At a walking robot's ankle the roll and pitch axes cross at one point, our datum. This part sits there, holds the roll drive, and pivots in the shank's fork. Two a year.

Roll drive, fore and aft: stator Ø150 × 30, from 14 to 44 ahead; its end shield seats 51 ahead with eight M4 on a 158 circle. Gear ring Ø155, from 11 to 30 behind, with twelve M8 on a 140 circle; its case follows in the same bore, from 30 to 49 behind. A motor bearing Ø37 × 7 lies between, from 2 to 9 ahead, with a shaft seal Ø32 × 4 close behind it.

Pitch axis: outboard, a seal sleeve 6.7 long and a roller bearing 16 wide, both of 80 bore, from 83 on, then a thrust disc whose spigot enters the bearing by 3, and the gear's cup, both with a 32 bore and eight M12 on a 54 circle. Inboard, a ball bearing 55 × 80 × 13 from 83.5, and a 6 × 3 magnet at the tip.

Loads: 7.1 kN of weight in a landing, 660 Nm in pitch, 655 Nm in roll. The stator must lose its heat here.

Two drives meet in one block, so their seats must be square to each other, and a bolted assembly would add joints just where all loads pass. I mill it from solid 7075 in four set-ups: motor side, gear side and each trunnion. The aluminium also leads the bonded stator's heat away.

The middle is a drum of Ø166, 100 long, which leaves 8 mm round the stator and 5.5 mm round the gear ring. Its inboard side is cut flat at 81 from the middle, where 5.9 and 3.5 mm are left. A bulkhead parts motor from gear and holds the motor's front bearing; it is thinned to 5.5 mm between the bearing and the winding. The drum runs out in tapers to both trunnions.

The bearings' middles are 188 mm apart, so 655 Nm of roll gives 3.5 kN on each, plus half the landing: 7.1 kN. On the inboard journal that acts 7 mm from the step, about 3 MPa in Ø55. The outboard journal has eight M12 threads, and a Ø32 pilot that centres the gear's cup. Two of the threads' holes, 24.4 deep, end 0.9 mm short of the gear ring's bore. An ordinary drill's point would reach 3.1 mm further and break through, so I have all eight drilled with a flat-ended drill of 10.3, which also leaves the tap its full run-out. The inboard journal is 54.95, so its bearing can float.

The part in build123d (millimetres):

```python
"""Cross."""

import math
from functools import cache
from build123d import *

LEAD = 0.5  # lead-in chamfer of bores and spigots
SPLINE_D = 155
SPLINE_W = 19
SPLINE_SEAT = SPLINE_D + 0.06  # it slides in, and is centred by running the gear before the case screws are tightened
PILOT_D = 32
PILOT_TOP = -14
CUP_ROOM_D = 120
CASE_PCD, CASE_SCREWS, OUTPUT_PCD, OUTPUT_SCREWS, OUTPUT_M = 140, 12, 54, 8, 12  # the cup set's own bolting: 8 x M12, class 12.9, hold 1440 N m
ROLLER_BORE = 80
ROLLER_TOP = -34.3
SEAL_FOOT = -57
O_RING_BORE, O_RING_CORD, O_RING_DEPTH = 125, 1.5, 1.15  # on both faces of the circular spline, squeezed 23 %
O_RING_D = O_RING_BORE + 2 * O_RING_CORD
CASE_HEAD = -19
JOURNAL_TOP = ROLLER_TOP - 3
ANNULUS_D = 106
ANNULUS_PCD = 95
ANNULUS_PILOT = 3
DRUM_D = 166
STATOR_D = 150
STATOR_SEAT, WINDING_D, STATOR_PIN = STATOR_D + 0.2, 138, (-72.5, 0)  # a bond line of 0.1 for hot-cured epoxy; a spring pin takes the torque as well
WEB_FACE = 27.5
BELT_FACE = 25
MOTOR_FLOOR = 39
STACK_LOW = 44
MOUTH = 81
BALL_D = 37
BALL_LIP_D = 32
FRONT_BALL = 32
SHIELD_PCD = 158
SHIELD_SCREWS = 8
PIN_BORE = 55
PIN_LOW = 83.5
PIN_SHOULDER_D = 61
PIN_END = 95
ROLL_Y = 30
PITCH_X = 140
BALL_SEAT = BALL_D + 0.03
PIN_JOURNAL = PIN_BORE - 0.05
FLOAT = 0.3
CROSS_OUT, CROSS_IN, MAGNET_X = PITCH_X + SEAL_FOOT, 81, 97
THREAD = {3: (0.5, 3.4, 5.5, 2.5), 4: (0.7, 4.5, 7, 3), 5: (0.8, 5.5, 8.5, 4), 6: (1, 6.6, 10, 5), 8: (1.25, 9, 13, 6), 10: (1.5, 11, 16, 8), 12: (1.75, 13.5, 18, 10)}
DOWN = (Align.CENTER, Align.CENTER, Align.MAX)
CUT = Mode.SUBTRACT


def frame(origin, z=(0, 0, 1), x=(1, 0, 0)):
    return Plane(origin, x_dir=x, z_dir=z).location


def above(z):
    """A face at height z that looks up."""
    return Pos(0, 0, z)


def below(z):
    """A face at height z that looks down; x stays, y turns round."""
    return frame((0, 0, z), (0, 0, -1))


def bolt_circle(pcd, count, start=None):
    start = 180 / count if start is None else start
    return [(pcd / 2 * math.cos(a), pcd / 2 * math.sin(a)) for a in (math.radians(start + 360 * k / count) for k in range(count))]


CASE, OUTPUT = bolt_circle(CASE_PCD, CASE_SCREWS), bolt_circle(OUTPUT_PCD, OUTPUT_SCREWS)
SHIELD = bolt_circle(SHIELD_PCD, SHIELD_SCREWS)
ANNULUS = bolt_circle(ANNULUS_PCD, 4)


def inboard(x, spot=(0, 0)):
    """A face that looks inward, to -x."""
    return frame((x, *spot), (-1, 0, 0), (0, 1, 0))


def turned(points, at=Location(), mode=Mode.ADD):
    """Revolves a section of (diameter, z) corners; a third number chamfers its corner."""
    spots, corners = [Vector(p[0] / 2, p[1]) for p in points], []
    for k, (point, spot) in enumerate(zip(points, spots)):
        beside = spots[k - 1], spots[(k + 1) % len(spots)]
        corners += [spot + (other - spot).normalized() * point[2] for other in beside] if len(point) > 2 else [spot]
    with BuildSketch(Plane(at * Plane.XZ.location)) as section:
        Polygon(*corners, align=None)
    revolve(section.sketch, Axis(at), mode=mode)


def slab(shape, low, high, plane=Plane.XY, mode=Mode.ADD):
    extrude(plane.offset(low) * shape, high - low, dir=plane.z_dir, mode=mode)


def tangents(circles):
    """For circles (x, y, r) in anticlockwise order, hollow ones with r < 0: the direction in which a taut line arrives at each, and leaves it."""
    ways = [math.atan2(b[1] - a[1], b[0] - a[0]) - math.asin((b[2] - a[2]) / math.dist(a[:2], b[:2])) for a, b in zip(circles, circles[1:] + circles[:1])]
    return [(ways[k - 1], ways[k - 1] + math.copysign((math.copysign(1, c[2]) * (ways[k] - ways[k - 1]) + 1e-9) % math.tau, c[2])) for k, c in enumerate(circles)]


def touch(circle, way):
    return Vector(circle[0] + circle[2] * math.sin(way), circle[1] - circle[2] * math.cos(way))


def wrap(*circles):
    """The shape inside a taut line round circles (x, y, r); r = 0 is a sharp corner."""
    turns = tangents(circles)
    with BuildSketch() as shape:
        with BuildLine():
            for k, (circle, (arrive, leave)) in enumerate(zip(circles, turns)):
                Line(touch(circles[k - 1], arrive), touch(circle, arrive))
                if circle[2]:
                    ThreePointArc(touch(circle, arrive), touch(circle, (arrive + leave) / 2), touch(circle, leave))
        make_face()
    return shape.sketch


def drill(face, spots, *steps):
    """Holes into a face, each step a (diameter, depth)."""
    with Locations(*[face * Pos(*spot) for spot in spots]):
        for diameter, depth in steps:
            Cylinder(diameter / 2, depth, align=DOWN, mode=CUT)


def tap(face, spots, size, engaged):
    """Blind threads for screws that go in so far: the tap runs on past the screw, and the drill past the tap."""
    pitch = THREAD[size][0]
    extra = math.ceil(3.2 * pitch) / 2
    drill(face, spots, (size, engaged + extra), (round(size - pitch + 0.01, 1), engaged + 2 * extra))


def motor_seat(at):
    """The stator's bore, shoulder and pin, a lightened bulkhead with the front bearing's seat, and the threads for the end shield."""
    turned([(0, BELT_FACE - 1), (BALL_LIP_D, BELT_FACE - 1), (BALL_LIP_D, FRONT_BALL), (BALL_SEAT, FRONT_BALL), (BALL_SEAT, MOTOR_FLOOR, LEAD), (52, MOTOR_FLOOR), (52, 33), (124, 33), (124, MOTOR_FLOOR),
            (WINDING_D + 2, MOTOR_FLOOR), (WINDING_D + 2, STACK_LOW), (STATOR_SEAT, STACK_LOW), (STATOR_SEAT, MOUTH, LEAD), (STATOR_SEAT + 2, MOUTH), (0, MOUTH + 1)], at, CUT)
    drill(at * above(STACK_LOW), [STATOR_PIN], (3, 5))
    tap(at * above(MOUTH), SHIELD, 4, 9)


def spline_seat(at, mouth, staged=False):
    """The bore that takes the circular spline with a little play, its O-ring's seat, and the threads for the case screws; staged, which this part is not, also the pilot and threads for a planetary stage's ring gear."""
    step, pilot = WEB_FACE - ANNULUS_PILOT, ANNULUS_D + 0.02
    floor = [(CUP_ROOM_D, step), (pilot, step, LEAD), (pilot, WEB_FACE)] if staged else [(CUP_ROOM_D, WEB_FACE)]
    turned([(0, mouth - 1), (SPLINE_D + 2, mouth), (SPLINE_SEAT, mouth, LEAD), (SPLINE_SEAT, SPLINE_W), (O_RING_D, SPLINE_W), (O_RING_D, SPLINE_W + O_RING_DEPTH),
            (CUP_ROOM_D, SPLINE_W + O_RING_DEPTH), *floor, (BALL_LIP_D, WEB_FACE, LEAD), (BALL_LIP_D, WEB_FACE + 1), (0, WEB_FACE + 1)], at, CUT)
    tap(at * below(SPLINE_W), CASE, 8, 12)
    if staged:
        drill(at * below(WEB_FACE), ANNULUS, (4, MOTOR_FLOOR - WEB_FACE))


def output_journal(at):
    """The seat of seal sleeve and bearing, and the flexspline's pilot. The seat is shorter than the ring, and the thrust disc's spigot fills the rest."""
    turned([(0, SEAL_FOOT), (ROLLER_BORE, SEAL_FOOT), (ROLLER_BORE, JOURNAL_TOP, LEAD), (PILOT_D - 0.03, JOURNAL_TOP), (PILOT_D - 0.03, PILOT_TOP, LEAD), (0, PILOT_TOP)], at)


PITCH_DRIVE = frame((PITCH_X, 0, 0), (1, 0, 0), (0, 0, 1))


def cross_block(staged):
    """The roll motor's housing, with the pitch gear's trunnion on +x and the support bearing's on -x. z runs forward along the roll axis; the datum, where the axes cross, lies at z = 30."""
    axis = Pos(0, 0, ROLL_Y)
    with BuildPart() as cross:
        slab(wrap((0, 0, DRUM_D / 2), (-CROSS_IN, 33, 0), (-CROSS_IN, -33, 0), (0, 0, DRUM_D / 2), (CROSS_OUT, -50, 0), (CROSS_OUT, 50, 0)), CASE_HEAD, MOUTH)
        output_journal(axis * PITCH_DRIVE)
        turned([(0, CROSS_IN), (PIN_SHOULDER_D, CROSS_IN), (PIN_SHOULDER_D, PIN_LOW - FLOAT), (PIN_JOURNAL, PIN_LOW - FLOAT), (PIN_JOURNAL, PIN_END, LEAD), (20, PIN_END), (20, MAGNET_X), (0, MAGNET_X)],
               axis * inboard(0))
        motor_seat(Location())
        spline_seat(Location(), CASE_HEAD, staged)
        tap(axis * PITCH_DRIVE * above(JOURNAL_TOP), OUTPUT, OUTPUT_M, 18.4)  # flat-ended drill: a point would break into the gear ring's bore
        drill(axis * inboard(-MAGNET_X), [(0, 0)], (6.1, 3))  # encoder magnet
    return cross.part


@cache
def make_cross():
    return cross_block(staged=False)


result = make_cross()
```
